Folding binoculars hang two barrels on this rigid middle part, which also carries the focus drive. Sizes in mm: x from the middle, y from the front, z from the table.

- Hinge axes: x ±17, z 29.5. In front, 3 m6 dowels enter barrel lugs starting at y 16.1. Behind, 3.98 screws clamp this part between 7 mm washers at y 62 and 66.5 with 175 N.
- Barrels fold 60°. Stop them open at x ±20.7, above z 34.4 beside the rear hinges, and folded at their lugs (radius 3.5); 2 N m.
- Wheel: radius 7.9, y 44.4–65.2, on a 3 m6 axle, 60 long, at x 0, z 33. Its drag ring bears at y 65.5.
- Focus screw on that axle: neck 4.5 across, y 38.5–46. Stop it after 1.6 forward and 2.9 back; 420 N.
- Its cross arm, 3 thick at y 28, underside z 29.4, needs guiding.
- Covers: six 2.2 screws from below at (±6.5, 19.5), (±6.5, 37), (±8.7, 68.9).
- 60,000 yearly.

Everything must stay in line on one stiff piece, so I die-cast it in aluminium A380, mill the seats in one set-up and ream the pin holes in one jig. It is a tray: a 2.5 mm floor, 2 mm side rails and upright walls with 2° draft.

The 4.5 mm ears fill the space between the washers. The wall at y 41.4–44.4 does two jobs. It takes the wheel's thrust, and its 3 mm in the 7.5 mm neck leaves exactly 4.5 mm of travel. Its slot is open at the top, so the screw drops in.

The wheel reaches down to z 25.1, below the floor's top at 26.2, so the floor has a window there. Slots in the rails guide the arm, 0.1 mm under its belly.

The axle is pressed into a 2.99 mm hole behind and slides through 3.02 mm in front. The underside is rounded about the hinges to let the barrels swing, and the floor's edges stop the folded lugs. Black paint finishes it.

The model, in CadQuery:

```python
"""Bridge frame."""

import math
import cadquery as cq

AXIS_X = 40
HINGE_X, HINGE_Z = 17, 29.5
FOLD = 60  # eye spacing from 80 down to 35
CAST_DRAFT = 2
PIN_PRESS_D = 2.99
PIN_RUN_D = 3.02
FRAME_Y0, FRAME_Y1, FRONT_WALL, REAR_WALL = 11, 70.8, 4.5, 5.3
FRONT_WALL_Y, REAR_WALL_Y = FRAME_Y0 + FRONT_WALL, FRAME_Y1 - REAR_WALL
EAR_Y0, EAR_Y1 = 62, 66.5
WASHER_D = 7
LUG_R = 3.5
PIVOT_BORE = 4
STOCK = 0.25  # on cast faces that are machined
NEAR, FAR = 1.6, 2.9  # forward to 2.8 m; infinity lies 1.4 back
ARM_Y = 28
ARM_T = 3
ARM_BELLY = 3.6
ARM_PLAY = 0.1
OVERRUN = 0.4  # room for the arm beyond the lead screw's stops
SHANK_D = 6.2
SADDLE_D = 4.763
SLOT_Y = ARM_Y + (FAR - NEAR) / 2
SEAM_X = 20.4
SEAM_GAP = 0.3
WALL_X = SEAM_X + SEAM_GAP - AXIS_X  # the barrel's inner wall, from the barrel's axis
WHEEL_Z, WHEEL_Y, WHEEL_GAP = 33, 44.4, 0.3
WHEEL_L = REAR_WALL_Y - WHEEL_GAP - WHEEL_Y
GRIP_R = 7.5
FLOOR_Z, FLOOR_T, RAIL_X, RAIL_T, RAIL_Z = 23.7, 2.5, 11, 2, 32.5
DECK_Z = FLOOR_Z + FLOOR_T
GRIP_ROOM = 0.5  # under the grip's rear edge
FLOOR_X = HINGE_X - LUG_R + 0.15  # the folded lugs meet this edge
FRONT_WALL_Z, FRONT_BOSS_Z, EAR_Z, AXLE_WALL_Z, SADDLE_W, SADDLE_T = 33, 35.3, 35.5, 36.8, 12, 3
CUTTER_D = 3.969  # leaves the round ends of the frame's cuts
LEDGE_Z = 31  # the cover's rear bosses stand on the rear wall
COVER_SCREWS = [(s * x, y, seat) for x, y, seat in ((6.5, 19.5, DECK_Z), (6.5, 37, DECK_Z), (8.7, 68.9, LEDGE_Z)) for s in (-1, 1)]
CLEAR_D = 2.6


def tan(degrees):
    return math.tan(math.radians(degrees))


def polar(radius, angle):
    return radius * math.cos(math.radians(angle)), radius * math.sin(math.radians(angle))


def across(y, x=0, z=0):
    """The workplane square to the barrels at y, facing the front."""
    return cq.Workplane("XZ", origin=(x, y, z))


def frame_trough():
    """The room over the frame's underside, which is rounded about the hinges so that the barrels can fold."""
    reach = WALL_X + AXIS_X
    slope, belly, knee = [(HINGE_X + dx, HINGE_Z + dz)
                          for dx, dz in (polar(LUG_R, angle) for angle in (-FOLD, -(FOLD + 10) / 2, -10))]
    return (
        across(FRAME_Y1 + 20)
        .moveTo(0, FLOOR_Z)
        .lineTo(FLOOR_X + 0.3, FLOOR_Z)
        .lineTo(*slope)
        .threePointArc(belly, knee)
        .lineTo(reach + 0.45, FRONT_WALL_Z - 0.2)
        .lineTo(reach + 1, FRONT_WALL_Z - 0.2)
        .lineTo(reach + 1, 60)
        .lineTo(0, 60)
        .mirrorY()
        .extrude(FRAME_Y1 + 40)
    )


def frame_casting():
    """Floor, two end walls, side rails, hinge ears and the wheel's thrust wall"""
    reach, ear_x = WALL_X + AXIS_X + STOCK, RAIL_X + 0.2
    front, rear = (FRONT_BOSS_Z - FRONT_WALL_Z) * tan(CAST_DRAFT), (AXLE_WALL_Z - LEDGE_Z) * tan(CAST_DRAFT)
    blocks = [(0, 2 * reach, FRAME_Y0, FRONT_WALL_Y, FRONT_WALL_Z),
              (0, 2 * RAIL_X + RAIL_T + 0.6, REAR_WALL_Y - STOCK - rear, FRAME_Y1 + rear, LEDGE_Z),
              (0, 2 * RAIL_X, WHEEL_Y - SADDLE_T - STOCK, WHEEL_Y + STOCK, EAR_Z - 0.5),
              (0, SADDLE_W, FRAME_Y0 + front, FRONT_WALL_Y - front, FRONT_BOSS_Z),  # two bosses for the axle, flush with the walls
              (0, SADDLE_W, REAR_WALL_Y - STOCK, FRAME_Y1, AXLE_WALL_Z),
              *[(s * (reach + ear_x) / 2, reach - ear_x, EAR_Y0 - STOCK, EAR_Y1 + STOCK, EAR_Z) for s in (-1, 1)],
              *[(x, RAIL_T, FRAME_Y0 + 1, REAR_WALL_Y + 0.5, RAIL_Z) for x in (-RAIL_X, RAIL_X)],
              (0, 2 * (FLOOR_X - FLOOR_T * tan(CAST_DRAFT)), FRAME_Y0 + 1, FRAME_Y1 - 1, DECK_Z)]
    frame = cq.Workplane("XY")
    for x, width, y0, y1, top in blocks:  # sizes are those of the top face
        height = top - (FLOOR_Z - 1)
        flare = 2 * height * tan(CAST_DRAFT)
        frame = frame.union(
            cq.Workplane("XY", origin=(x, (y0 + y1) / 2, FLOOR_Z - 1))
            .rect(width + flare, y1 - y0 + flare)
            .extrude(height, taper=CAST_DRAFT)
        )
    deck_edges = cq.selectors.BoxSelector((-RAIL_X, FRAME_Y0, DECK_Z - 0.01), (RAIL_X, FRAME_Y1, DECK_Z + 0.01))
    frame = frame.edges(deck_edges).fillet(0.6).intersect(frame_trough())
    wheel_room = (  # the wheel dips into the floor
        cq.Workplane("XY", origin=(0, WHEEL_Y + WHEEL_L / 2, FLOOR_Z))
        .placeSketch(cq.Sketch().rect(SADDLE_W, WHEEL_L - 1.6).vertices().fillet(1.5))
        .extrude(FLOOR_T + 1, taper=-3)
    )
    return frame.cut(wheel_room)


def frame_cuts():
    """Milled slots, as (x0, y0, x1, y1, floor) of their middle lines, with the finished face on the left, or on the right at the open stops."""
    r, reach, cuts = CUTTER_D / 2, WALL_X + AXIS_X, []
    inner, outer, way = HINGE_X - WASHER_D / 2 + 0.3, reach + r + 2, WHEEL_Z - ARM_BELLY - ARM_PLAY
    front, rear = ARM_Y - ARM_T / 2 - NEAR - OVERRUN + r, ARM_Y + ARM_T / 2 + FAR + OVERRUN - r
    for x0, y0, x1, y1, z in [
            (outer, EAR_Y1 + r, inner, EAR_Y1 + r, FLOOR_Z + 1), (inner, EAR_Y0 - r, outer, EAR_Y0 - r, FLOOR_Z - 0.5),  # washer seats
            (reach + r, FRONT_WALL_Y + 3, reach + r, FRAME_Y0 - 3, HINGE_Z - 1), (reach + r, EAR_Y1 + 3, reach + r, EAR_Y0 - 3, HINGE_Z - 1),  # open stops
            (RAIL_X + 4, SLOT_Y, RAIL_X - 4, SLOT_Y, way),  # the way on which the cross arm slides
            (RAIL_X + 4, front, RAIL_X - 4, front, way), (RAIL_X - 4, rear, RAIL_X + 4, rear, way)]:
        cuts += [(x0, y0, x1, y1, z), (-x1, y1, -x0, y0, z)]
    span, thrust, stop = RAIL_X - RAIL_T / 2 - 0.5 - r, WHEEL_Y + r, WHEEL_Y - SADDLE_T - r
    return cuts + [(span, thrust, -span, thrust, DECK_Z - 0.1), (-span, REAR_WALL_Y - r, span, REAR_WALL_Y - r, DECK_Z + 0.1),  # wheel's thrust faces
                   (r - SADDLE_W / 2, REAR_WALL_Y - r, SADDLE_W / 2 - r, REAR_WALL_Y - r, WHEEL_Z - GRIP_R - GRIP_ROOM),  # clears the grip
                   (-SHANK_D / 2, stop, SHANK_D / 2, stop, WHEEL_Z - SHANK_D / 2 - 0.5)]  # far focus stop


def frame_holes():
    """Reamed holes, as (x, z, diameter, outer face, inner face)."""
    return [*[(x, HINGE_Z, PIN_PRESS_D, FRAME_Y0, FRONT_WALL_Y) for x in (-HINGE_X, HINGE_X)], (0, WHEEL_Z, PIN_RUN_D, FRAME_Y0, FRONT_WALL_Y),
            *[(x, HINGE_Z, PIVOT_BORE, EAR_Y1, EAR_Y0) for x in (-HINGE_X, HINGE_X)], (0, WHEEL_Z, PIN_PRESS_D, FRAME_Y1, REAR_WALL_Y)]


frame = frame_casting()
for x0, y0, x1, y1, z in frame_cuts():
    length, angle = math.hypot(x1 - x0, y1 - y0), math.degrees(math.atan2(y1 - y0, x1 - x0))
    frame = frame.cut(
        cq.Workplane("XY", origin=((x0 + x1) / 2, (y0 + y1) / 2, z))
        .slot2D(length + CUTTER_D, CUTTER_D, angle)
        .extrude(15)
    )
# passes the lead screw's neck
frame = frame.cut(across(WHEEL_Y, z=WHEEL_Z + 3).slot2D(6 + SADDLE_D, SADDLE_D, 90).extrude(SADDLE_T + 1))
for x, z, d, y0, y1 in frame_holes():
    frame = frame.cut(across(max(y0, y1) + 0.5, x, z).circle(d / 2).extrude(abs(y1 - y0) + 1))
frame = frame.copyWorkplane(cq.Workplane("XY")).pushPoints(COVER_SCREWS).hole(CLEAR_D)

result = frame
```
